This part stiffens the foot of a crane column, where a tube meets a thick floor flange. Six stand round the tube, 60 degrees apart.

Measured from the column's axis and the floor: the tube is 190 mm outside with a 10 mm wall, and the flange's top face lies at 25 mm. Tube and flange are joined by a weld all round the corner. Spanners for the floor anchors need everything beyond radius 205 mm. A bracket starts 519 mm above the floor.

The column is bent by up to 7.4 kNm from any side, many times a day, as the crane is turned. Indoors, coolant mist. Yearly need: 720.

The tube is bent from every side, so the rib should take load out of it gradually and not end in a hard spot. I make it tall and slender: 330 mm high, with a 55 mm foot that narrows to 8 mm at the top. It ends at radius 150, well short of the spanners' room, and 355 mm above the floor, below the bracket.

The inner corner is cut off by 12 × 12 mm, so the rib passes over the weld between tube and flange. The outer end of the foot stands 15 mm high before the slope begins, which leaves a blunt toe to weld round.

It is a flat piece of 12 mm S235, the same easily welded grade as its neighbours. It comes off the cutting table finished, with no bend and no hole, and is painted with the column.

The model, in CadQuery:

```python
"""Base rib, drawn lying flat: x runs outward from the tube's surface (radius 95), y up from the flange's top face (25 above the floor),
and z through the thickness."""

import cadquery as cq

RIB_T = 12
RIB_FOOT = 55
RIB_H = 330

outline = [(0, 12), (12, 0), (RIB_FOOT, 0), (RIB_FOOT, 15), (8, RIB_H), (0, RIB_H)]

result = cq.Workplane("XY").polyline(outline).close().extrude(RIB_T)
```
